- Last safeguard of a steering unit: if the limit switches fail, this part must stop the fork by contact.
- It sits on the fork's top plate (steel, 15 thick) and turns with it. Datum: steering axis and the plate's top face.
- Counterpart: a steel cam fixed to the vehicle, 30 wide at a mean radius of 179, spanning 16° either side of its middle, from 3 to 13 above the plate. With the wheel straight, it stands diametrically opposite this part's middle.
- Free travel of 120° each way; contact at 126°, both ways.
- Room: radius 162 to 198, and up to 13 above the plate, where the slewing bearing begins.
- Steering torque at the peak: 1,514 N m.
- One per unit, 300 units a year, indoors.

Contact at 126° fixes the length: 180 − 126 − 16 leaves 38° on each side of the middle. One arc therefore serves both directions, with an end face for each.

It follows the cam's track, 30 mm wide, so the faces meet over their full width. At 10 mm thick it overlaps the cam by 7 mm and stays 3 mm under the bearing. The peak torque gives 1,514 / 0.179 = 8.5 kN, or 40 MPa on 30 × 7 mm, which S355 takes easily.

Four M8 screws hold it to the plate. If they carry everything, their shear averages 58 MPa. The push passes 48 mm beside the centre of the four, so the screw nearest the contact takes the most: 3.6 kN, or 98 MPa, which class 8.8 bears. Their heads are countersunk to stay clear of the bearing above. The shape is flat, so it is laser-cut, drilled in a jig and blackened. The blow at full steering speed remains to be tested.

The part in FreeCAD (millimetres):

```python
"""Stop block."""

import math

import FreeCAD as App
import Part
from FreeCAD import Vector

steer_range = 120  # each way


def polar(radius, angle, z=0):
    return Vector(radius * math.cos(math.radians(angle)), radius * math.sin(math.radians(angle)), z)


clearance_of = {4: 4.5, 5: 5.5, 6: 6.6, 8: 9, 10: 11, 12: 13.5}
head_sink = 0.1
countersink_of = {d: 2.24 * d + 2 * head_sink for d in (6, 8, 10, 12)}  # for ISO 10642 heads
vehicle_pcd = 358
cam_r = vehicle_pcd / 2
cam_w = 30
cam_half = 16
overrun = 6
stop_t = 10
stop_half = 180 - steer_range - overrun - cam_half
stop_hole_angles = (-30, -10, 10, 30)


def arc_outline(half_angle):
    """A length of the cam's track, about +x."""
    outer_r = cam_r + cam_w / 2
    inner_r = cam_r - cam_w / 2
    outer = Part.Arc(polar(outer_r, -half_angle), polar(outer_r, 0), polar(outer_r, half_angle))
    inner = Part.Arc(polar(inner_r, half_angle), polar(inner_r, 0), polar(inner_r, -half_angle))
    return Part.Face(Part.Wire([
        outer.toShape(),
        Part.makeLine(polar(outer_r, half_angle), polar(inner_r, half_angle)),
        inner.toShape(),
        Part.makeLine(polar(inner_r, -half_angle), polar(outer_r, -half_angle)),
    ]))


half_angle = stop_half
thickness = stop_t
hole_angles = stop_hole_angles
screw = 8

block = arc_outline(half_angle).extrude(Vector(0, 0, thickness))

hole_r = clearance_of[screw] / 2
sink_r = countersink_of[screw] / 2
for angle in hole_angles:
    block = block.cut(Part.makeCylinder(hole_r, thickness + 2, polar(cam_r, angle, -1)))
    # 90 degree countersink: as deep as its radius
    block = block.cut(Part.makeCone(0, sink_r, sink_r, polar(cam_r, angle, thickness - sink_r)))

result = block
Part.show(result)
```
